Please design the clamping body of a screw terminal, three to a connector, so 600,000 a year. It must press a stranded core of 0.75 to 1.5 mm² against the underside of a flat brass conductor, without a screw turning on the strands.

Datum: the conductor's underside, at the terminal's centre. The conductor is 3.3 wide and 0.8 thick and runs right through, resting on ledges at both ends. An M3x6 flat-point set screw comes from above, stands on the conductor and is tightened to 0.25 N m. The core enters below the conductor by a way 2.3 wide and 2 high.

The bay in the insulating block is 5.8 wide and 5.6 long, with its floor 3.2 below the datum and at least 8 mm free above. The part may move up and down in it but can't turn. Indoor, 10 A, up to 70 °C; electricians will rewire it several times.

Since the screw stands on the conductor, turning it lifts this body, and the floor of its window carries the core up against the conductor. The strands see a straight squeeze.

It is a block of C360 brass, 5.6 wide, 5.4 long and 7.5 high: sawn from drawn bar, drilled and tapped from above, broached through and nickel plated. A folded strip would need a seam that the screw could open.

- **Window:** 3.4 x 2.9 mm. With the part down on the bay's floor, that leaves 2 mm for the core, 0.1 mm above the conductor and only 0.05 mm each side of it, so no strand slips past.
- **Thread:** 3.4 mm long, nearly seven turns of M3.
- **Floor:** 1.2 mm. The screw pulls with about 0.25 / (0.2 x 0.003) = 417 N. Over the 3.4 mm span this bends the floor to 270 MPa at most, taken as simply supported.
- **Sides:** 1.1 mm each, at 417 / (2 x 1.1 x 5.4) = 35 MPa.

The part in CadQuery (millimetres):

```python
"""Terminal cage.

The origin is the middle of the window's floor, 2 below the conductor's underside when the cage is down; z is up.
"""

import cadquery as cq

PLAY = 0.1
STRIP = 0.8
TAIL_W = 3.3
CAGE_W, CAGE_H, CAGE_L, CAGE_FLOOR = 5.6, 7.5, 5.4, 1.2
CORE_H = 2
CAGE_WINDOW = (TAIL_W + PLAY, CORE_H + STRIP + PLAY)  # no strand passes beside the conductor, which is TAIL_W wide and STRIP thick
SET_D = 3

window = (
    cq.Workplane("XZ")
    .center(0, CAGE_WINDOW[1] / 2)
    .rect(*CAGE_WINDOW)
    .extrude(CAGE_L / 2, both=True)
)

cage = (
    cq.Workplane("XZ")
    .center(0, CAGE_H / 2 - CAGE_FLOOR)
    .rect(CAGE_W, CAGE_H)
    .extrude(CAGE_L / 2, both=True)
    .cut(window)
    .faces(">Z")
    .workplane(origin=(0, 0, 0))
    .hole(SET_D, CAGE_H - CAGE_FLOOR - CORE_H)
)

result = cage
```
